Please design a folding propeller blade for a survey drone. Two of them make a rotor 533 mm across with a pitch near 254 mm, turning anticlockwise seen from above.

The blade swings on an 8 mm bush that stands 20 mm from the shaft, parallel to it. The bush is 9 mm long between two flat hub plates. In that gap also lie two friction washers of 0.4 mm, 15 across, and a spring washer that works at 0.7 mm. A 6 mm spacer stands 12 mm inward of the bush, and the blade must fold at least 100° either way past it.

Top speed is 5,000 rpm, and each blade then lifts 20 N. Rain, frost and the odd twig are normal. 80,000 a year are needed, and they must match closely in weight.

Matching weight at 80,000 a year points to moulding. Glass-filled nylon is stiff enough and takes knocks better than a brittle laminate.

The washers leave 9 - 0.8 - 0.7 = 7.5 mm, so that is the eye's thickness. Its 8.5 mm radius clears the spacer by 0.5 mm. At 5,000 rpm a blade of about 28 g, centred some 110 mm from the shaft, pulls with about 850 N. Pockets core the thick shank beside the eye, leaving a 2.6 mm web, so that it cools evenly. About 60 mm² is left there, the weakest section, so the pull alone puts about 14 MPa on it.

The blade is widest, 47 mm seen from above, at a radius of 62 mm. It twists from 24.5° there to 9° at the tip, which keeps within about 12 % of the pitch asked for from a radius of 95 mm outward. It also rises 9.8 mm toward the tip, so the outward pull works against the lift's bending. At the pockets the lift of 20 N, centred some 150 mm farther out, bends with 3 N m; the pull acts about 3 mm above the shank's middle and takes back some 2.6 N m. The 0.4 N m left over, on a section modulus of about 32 mm³, adds some 13 MPa. That makes about 27 MPa in all, against roughly 100 MPa for damp glass-filled nylon. The last 30 mm sweep back and droop.

The model, in build123d:

```python
"""Anticlockwise blade. The origin is on the bush's axis, at half the eye's thickness; z points up, and the shaft stands at x = -20. The radii in BLADE_ROWS count from the shaft."""

from math import atan2, copysign, cos, radians, tan
from build123d import *

PIVOT_R = 20
BLADE_T = 7.5
BUSH_D = 8
BUSH_L = 9
BLADE_EYE_R = 8.5
SHANK_END = 43
SHANK_WEB = 2.6
BLADE_ROWS = [
    (22.5, 6.8, -6.8, 0, 6.8, 0), (28, 7.2, -7.4, 0, 6.3, 0), (34, 9, -11, 6, 5, 0), (40, 11.5, -18.5, 14, 4.5, 0), (46, 13.2, -26, 20, 4.3, 0),  # shank and round shoulder
    (53, 14.1, -30.8, 23.5, 4.3, 0), (62, 14.4, -32.6, 24.5, 4.2, 0.1), (75, 14.1, -32.2, 24, 4.1, 0.5), (95, 13.4, -30, 22, 3.9, 1.3), (120, 12.5, -26.8, 19, 3.5, 2.5),
    (150, 11.4, -23, 16, 3.1, 4.2), (185, 10.1, -18.6, 13.5, 2.6, 6.5), (212, 9.1, -15.2, 12, 2.2, 8.4), (228, 8.5, -13.3, 11, 2, 9.5),
    (237, 7.4, -12.8, 10.5, 1.9, 9.8), (244, 4.4, -13.4, 10, 1.8, 9.6), (251, -0.9, -14.8, 9.5, 1.6, 8.8), (257, -6.8, -16.4, 9, 1.4, 7.8),  # swept, drooped tip
    (262, -12.4, -17.9, 9, 1.2, 6.8), (265.8, -17, -19, 9, 1, 6),
]
PLANES = {"z": (Plane.XY, 1), "x": (Plane.YZ, 1), "y": (Plane.XZ, -1)}


def slope(angle):
    return tan(radians(angle))


def rect(u0, u1, v0, v1, radius=0):
    return [(u0, v0, radius), (u1, v0, radius), (u1, v1, radius), (u0, v1, radius)]


def contour(corners, level=0, inset=0, axis="z"):
    """A closed sketch through corners (u, v, radius), square to the axis at that level, drawn in by inset."""
    plane, sign = PLANES[axis]
    if sum(a[0] * b[1] - a[1] * b[0] for a, b in zip(corners, [*corners[1:], corners[0]])) < 0:
        corners = corners[::-1]
    points, bends = [Vector(c[0], c[1], sign * level) for c in corners], []
    for k, point in enumerate(points):
        a, b = (point - points[k - 1]).normalized(), (points[(k + 1) % len(points)] - point).normalized()
        turn = atan2(a.cross(b).Z, a.dot(b))
        point += Vector(0, 0, 1).cross(a + b) * (inset / (1 + a.dot(b)))
        if len(corners[k]) > 2 and corners[k][2]:
            radius = max(corners[k][2] - inset * copysign(1, turn), 0.3)
            run = radius * tan(abs(turn) / 2)
            bends.append([point - a * run, point + (b - a).normalized() * radius * (1 / cos(turn / 2) - 1), point + b * run])
        else:
            bends.append([point])
    edges = []
    for bend, following in zip(bends, [*bends[1:], bends[0]]):
        edges += [Edge.make_three_point_arc(*bend)] if len(bend) == 3 else []
        edges.append(Edge.make_line(bend[-1], following[0]))
    return Wire(edges).moved(plane.location)


def blend(*sections, axis="z"):
    """A ruled loft through sections (corners, level) or (corners, level, inset)."""
    return Solid.make_loft([contour(*section, axis=axis) for section in sections], ruled=True)


def stack(corners, *levels, axis="z"):
    """One outline lofted through levels (place, inset): draft, bevels and rounded edges."""
    return blend(*[(corners, *level) for level in levels], axis=axis)


def pad(corners, start, end, draft=0, axis="z"):
    """An extrusion from start to end that narrows by its draft."""
    if draft:
        return stack(corners, (start, 0), (end, abs(end - start) * slope(draft)), axis=axis)
    plane, sign = PLANES[axis]
    return Solid.extrude(Face(contour(corners, start, axis=axis)), plane.z_dir * sign * (end - start))


def turned(profile, u=0, v=0, axis="z"):
    """A profile (radius, place along the axis, corner radius) revolved about the axis through u, v."""
    plane, sign = PLANES[axis]
    face = Face(contour([(p[0], sign * p[1], *p[2:]) for p in profile], axis="y"))
    return Solid.revolve(face, 360, Axis.Z).moved(plane.location * Pos(u, v))


def post(u, v, d, start, end, draft=0, axis="z"):
    """A round boss or hole, d across at its start."""
    return turned([(0, start), (d / 2, start), (d / 2 - abs(end - start) * slope(draft), end), (0, end)], u, v, axis)


def cut(*solids):
    add(list(solids), mode=Mode.SUBTRACT)


def chord_point(row, share, lift=0):
    """A point of a blade section, that share of the chord behind the leading edge."""
    radius, lead, trail, angle, _, rise = row
    y = lead + (trail - lead) * share
    return Vector(radius - PIVOT_R, y, rise + y * slope(angle) + lift)


def aerofoil(row):
    """A blade section. Toward the root it fills out to a shank with round edges, nearly as thick and wide as the eye."""
    edge, camber = 0.45 + max(SHANK_END - row[0], 0) * 0.12, 0.35 * min(max(row[0] - 34, 0) / 21, 1)
    form, spots, nose = [(0, 0), (0.08, 0.62), (0.3, 1), (0.65, 0.68), (1, 0)], [0, 0.14, 0.36, 0.68, 1], 0.45 * edge / (row[1] - row[2])
    upper, lower = ([chord_point(row, share, way * (edge + (row[4] - 2 * edge) * full * (0.5 + way * camber))) for share, full in form] for way in (1, -1))
    return Wire([Edge.make_spline(upper, parameters=spots), Edge.make_spline([upper[-1], chord_point(row, 1 + nose), lower[-1]], parameters=[0, 0.5, 1]),
                 Edge.make_spline(lower, parameters=spots), Edge.make_spline([lower[0], chord_point(row, -nose), upper[0]], parameters=[0, 0.5, 1])])


hand = 1

with BuildPart() as part:
    add(Solid.make_loft([aerofoil(row) for row in BLADE_ROWS]))
    add(turned([(0, -BLADE_T / 2), (BLADE_EYE_R - 0.08, -BLADE_T / 2), (BLADE_EYE_R, 0), (BLADE_EYE_R - 0.08, BLADE_T / 2), (0, BLADE_T / 2)]).rotate(Axis.Z, 180))
    cut(post(0, 0, BUSH_D + 0.25, BUSH_L / 2, -BUSH_L / 2, 0.5))
    cut(*[pad(rect(6.4, 15, -3.9, 3.9, 1.8), way * SHANK_WEB / 2, way * BUSH_L / 2, -5) for way in (1, -1)])  # cored where it carries least
    if hand < 0:
        mirror(about=Plane.XZ, mode=Mode.REPLACE)

result = part.part
```
